A robot's base axis ends its travel against a steel block that carries one energy absorber on each side. If the control fails, a striker on the turning column runs into it.

- Seat: a flat steel face on the block, 58 mm wide and 88 mm high.
- Far end: takes a push-in polyurethane buffer whose head is 6 mm thick.
- Room: 88 mm from the seat to the striker at the end of normal travel, buffer included.
- Normal load: 41 kN along its length, often, with no lasting change.
- Crash: absorb about 10 kJ once, and never push with more than 240 kN, which is what the striker's bolts bear.
- Block, absorbers and striker are renewed after a crash.
- Oily factory air.
- 3,000 a year.

The absorber must stay stiff at 41 kN and give way below 240. A round tube that folds up in rings does both, and needs no moving part.

I take annealed S235 tube, 50 mm outside with a 4.5 mm wall. Its section is π × 45.5 × 4.5 = 643 mm², so 41 kN makes only 64 MPa. I estimate that folding starts at 232 kN and goes on at about 212. Over 51 mm that takes 10.8 kJ. A crash test must confirm it, as the margin is small. One test is not enough: 240 kN lies only 3% above the start of folding, and the strength of S235 tube varies by far more from batch to batch. Samples of every batch must be crushed as well. A slow press reads low, as mild steel resists more at the speed of a crash; samples from the crash test's own batch, crushed in the same press, show by how much. A batch that, so corrected, pushes with more than 240 kN or takes less than 10 kJ must not be used.

The length of 75 mm leaves room for the folded metal. With the buffer it makes 81 mm, 7 short of the striker. Mild steel is chosen because it folds without splitting, and it welds to the block; the 58 mm face leaves 4 mm each side for the bead. The piece is sawn square, with no other work: the 41 mm bore takes the buffer's stem.

The part in build123d (millimetres):

```python
"""Crush sleeve."""

import math
from build123d import *

LEAD = 0.5  # lead-in chamfer
GROOVE_WIDTH = 2.5
GROOVE_DEPTH = 1.5
LEAD_ANGLE = 30
PITCH = {4: 0.7, 5: 0.8, 6: 1, 8: 1.25, 10: 1.5, 12: 1.75, 16: 2, 18: 1.5, 20: 2.5, 24: 3}
CUT = Mode.SUBTRACT


def outline(corners):
    """A polygon; a third number rounds that corner."""
    with BuildSketch(mode=Mode.PRIVATE) as sketch:
        points = [c[:2] for c in corners]
        clockwise = sum(a[0] * b[1] - b[0] * a[1] for a, b in zip(points, points[1:] + points[:1])) < 0
        Polygon(*(points[::-1] if clockwise else points), align=None)
        for x, y, radius in (c for c in corners if len(c) > 2):
            fillet(sketch.vertices().sort_by_distance((x, y, 0))[0], radius)
    return sketch.face()


def revolved(profile):
    """The solid of a profile of (radius, height) about Z."""
    return Solid.revolve(Plane.XZ * outline(profile), 360, Axis.Z)


def turn(profile, on=Plane.XY, mode=Mode.ADD):
    """Revolves a profile of (radius, height) about a plane's normal."""
    revolve(on * (Plane.XZ * outline(profile)), Axis(on.origin, on.z_dir), mode=mode)


def steps(start, *lengths, bore=0, lead=LEAD):
    """The profile of a turned piece from (diameter, where it ends), with chamfered ends."""
    points, level = [], start
    for d, end in lengths:
        points += [(d / 2, level), (d / 2, end)]
        level = end
    if not lead:
        return [(bore / 2, start), *points, (bore / 2, level)]
    first, last = points[0][0], points[-1][0]
    outside = [(first - lead, start), (first, start + lead), *points[1:-1], (last, level - lead), (last - lead, level)]
    inside = [(bore / 2 + lead, level), (bore / 2, level - lead), (bore / 2, start + lead), (bore / 2 + lead, start)] if bore else [(0, level), (0, start)]
    return outside + inside


def ring_groove(d, level):
    """Cuts an O-ring's groove round a spigot for a bore of d."""
    turn(steps(level - GROOVE_WIDTH / 2, (d + 1, level + GROOVE_WIDTH / 2), bore=d - 2 * GROOVE_DEPTH, lead=0), mode=CUT)


def core_d(thread):
    """The tap drill."""
    return {8: 6.8, 12: 10.2}.get(thread, thread - PITCH[thread])


def pilot_depth(holes):
    return holes.depth + 3 * PITCH[holes.d]


def drill(*tables):
    """Cuts the holes of each table."""
    cutters = []
    for holes in tables:
        r, depth = holes.d / 2, holes.depth
        profile = [(r, holes.above), (r, -depth), (0, -depth)]
        if holes.kind == "tap":
            core, deep = core_d(holes.d) / 2, pilot_depth(holes)
            profile[2:] = [(core, -depth), (core, -deep), (0, -deep - core * math.tan(math.radians(20)))]
        if holes.kind == "blind":
            profile[2] = (0, -depth - 0.3 * holes.d)
        if holes.kind == "seat" and not holes.above:
            profile[:1] = [(r + holes.lead * math.tan(math.radians(LEAD_ANGLE)), 0), (r, -holes.lead)] if holes.lead else [(r + LEAD, 0), (r, -LEAD)]
        cutter = revolved([(0, holes.above), *profile])
        cutters += [holes.on.location * Pos(x, y) * cutter for x, y in holes.spots]
    if cutters:
        add(cutters, mode=CUT)


CRUSH_D = 50
CRUSH_WALL = 4.5
CRUSH_LENGTH = 75


def turned(profile, *tables, groove=None):
    with BuildPart() as piece:
        turn(profile)
        if groove:
            ring_groove(*groove)
        drill(*tables)
    return piece.part


bore = CRUSH_D - 2 * CRUSH_WALL
outside = CRUSH_D
width = CRUSH_LENGTH

result = turned(steps(0, (outside, width), bore=bore, lead=0))
```
